Close a service opening in the flat side of an indoor robot. Behind it are fuses that a technician changes with a hand tool.

The opening measures 501 x 123 mm, with 7.5 mm corners, in a painted steel skin 1.5 mm thick. A ring behind the skin offers a land that reaches 12 mm in from the edge of a cover filling the opening. It is 3 mm thick and will be tapped M3 wherever you want screws.

The outside should be flush, since the robot passes close to racks and people. Below the opening, a rubber bumper along the side stands 18 mm out from the skin. Someone may lean or kneel against the cover, and it mustn't rattle while driving. There is no need to seal against water. Quantity: 150 a year.

Flush means as thick as the skin, so this is a flat piece of 1.5 mm DC01, laser-cut and powder coated. At 500 x 122 mm with 7 mm corners it leaves a gap of 0.5 mm all round, enough for the paint on both edges.

Folded edges would stiffen it, but they would need room where the land is. Screws do the same work. Eight M3 screws stand 6 mm in from the edge, in the middle of the land, at x ±244 and ±81.3. The longest free stretch is then 163 mm, short enough for thin sheet to stay down on the ring. With corner screws only it would be 488 mm, and the long edges could buzz.

The holes are 3.4 mm, which takes up small errors in the ring's position.

Only the sheet is flush. A countersink for M3 would be 1.7 mm deep, more than the sheet has, so the screws get button heads, and these stand 1.65 mm out. Flush is missed by that much at eight places. The heads are round, and a rack meets the bumper long before them. To be flush there too, the cover must change to countersunk screws: its holes sunk to 6.7 mm, right through the sheet, and the ring's threads opened to 4.5 mm at the mouth, where the rest of each cone goes in. That leaves 2 mm of thread, enough for a cover. Such screws allow no play, so the ring must then be welded in with the cover screwed to it.

CAD program (FreeCAD, mm):

```python
"""Service cover, over the 24 V fuses, the converter and the charging contactor."""

import FreeCAD as App
import Part
from FreeCAD import Vector


def corners_of(length, width, x=0, y=0):
    return [(x + i * length / 2, y + j * width / 2) for i in (-1, 1) for j in (-1, 1)]


CLEAR = {3: 3.4, 4: 4.5, 5: 5.5, 6: 6.6, 8: 9}  # ISO 273 medium
SHEET = 1.5
SERVICE_SIZE = (500, 122)
SERVICE_LAND = 12
SERVICE_SCREWS = [point for part in (1, 3) for point in corners_of((SERVICE_SIZE[0] - SERVICE_LAND) / part, SERVICE_SIZE[1] - SERVICE_LAND)]

length, width = SERVICE_SIZE
cover = Part.makeBox(length, width, SHEET, Vector(-length / 2, -width / 2, 0))
upright = [e for e in cover.Edges if abs(e.BoundBox.ZLength - SHEET) < 0.01]
cover = cover.makeFillet(7, upright)

holes = [Part.makeCylinder(CLEAR[3] / 2, SHEET + 2, Vector(x, y, -1)) for x, y in SERVICE_SCREWS]
cover = cover.cut(holes)

result = cover
Part.show(result)
```
